In a rack lowered into a glass tank, this plate carries the round bottoms of 24 test tubes, 13 mm in diameter, in two rows 35 mm apart at 20 mm pitch, about 0.5 kg when full. With the middle of that grid as datum, the tank's walls lie at x ±125.8 and y ±35.8 mm and must keep the plate within 2 mm of centre; 10 mm posts pass at (-100, 4), (0, -4) and (100, 4), on which the plate slides to other heights and is held between clips that leave 8.1 mm, or up to 8.6 mm when the upper ones rise in their grooves. A valve head, 22 mm across its corners, stands 8 mm in from the front wall (negative y) at x = 110 and must pass as the rack goes down; solvents drip on the plate, and 500 are needed a year.

Stock 8 mm PP sheet stands the solvents and fits between the clips with 0.1 mm to spare. Sheet may run about 0.3 mm over; at 8.3 mm it lifts the upper clips and still fits, as they leave up to 8.6 mm. So only the outline, holes and dimples are routed, with no large mould to pay for.

At 248 x 68 mm the plate clears the glass by 1.8 mm a side, so the walls themselves keep the tubes in place. The post holes are 10.6 mm, for an easy slide.

Each tube stands in a dimple 3 mm deep, sunk with a 16 mm ball mill. Its 8 mm radius is larger than the tube's 6.5, so the tube rests at the lowest point and centres itself. Under it 5 mm of plate remains.

The front edge is cut back 9.5 mm from x = 74 to the end. That passes the 8 mm valve head with 1.5 mm left, even when the plate lies against the front wall.

The model, in CadQuery:

```python
"""Dimple plate."""

import cadquery as cq

COLUMNS, PITCH, ROW_GAP = 12, 20, 35
RACK_L, RACK_W, RACK_T, RACK_R = 248, 68, 8, 6  # the glass walls locate the plate, and so the tubes
CUT_X, CUT_DEPTH = 74, 9.5  # deeper than the valve stem's head stands out, so it passes even with the rack against the wall
DIMPLE_R = 8
DIMPLE_DEPTH = 3
POST_X = 100
POST_Y = 4
POST_HOLE = 10.6
GRID = [((i - (COLUMNS - 1) / 2) * PITCH, side * ROW_GAP / 2) for side in (-1, 1) for i in range(COLUMNS)]
POSTS = [(-POST_X, POST_Y), (0, -POST_Y), (POST_X, POST_Y)]

plate = (
    cq.Workplane("XY")
    .polyline([
        (-RACK_L / 2, -RACK_W / 2),
        (CUT_X - CUT_DEPTH, -RACK_W / 2),
        (CUT_X, CUT_DEPTH - RACK_W / 2),
        (RACK_L / 2, CUT_DEPTH - RACK_W / 2),
        (RACK_L / 2, RACK_W / 2),
        (-RACK_L / 2, RACK_W / 2),
    ])
    .close()
    .extrude(RACK_T)
    .edges("|Z")
    .fillet(RACK_R)
    .faces(">Z")
    .workplane(origin=(0, 0, RACK_T))
    .pushPoints(POSTS)
    .hole(POST_HOLE)
)

dimples = (
    cq.Workplane("XY", origin=(0, 0, RACK_T - DIMPLE_DEPTH + DIMPLE_R))
    .pushPoints(GRID)
    .sphere(DIMPLE_R)
)

result = plate.cut(dimples)
```
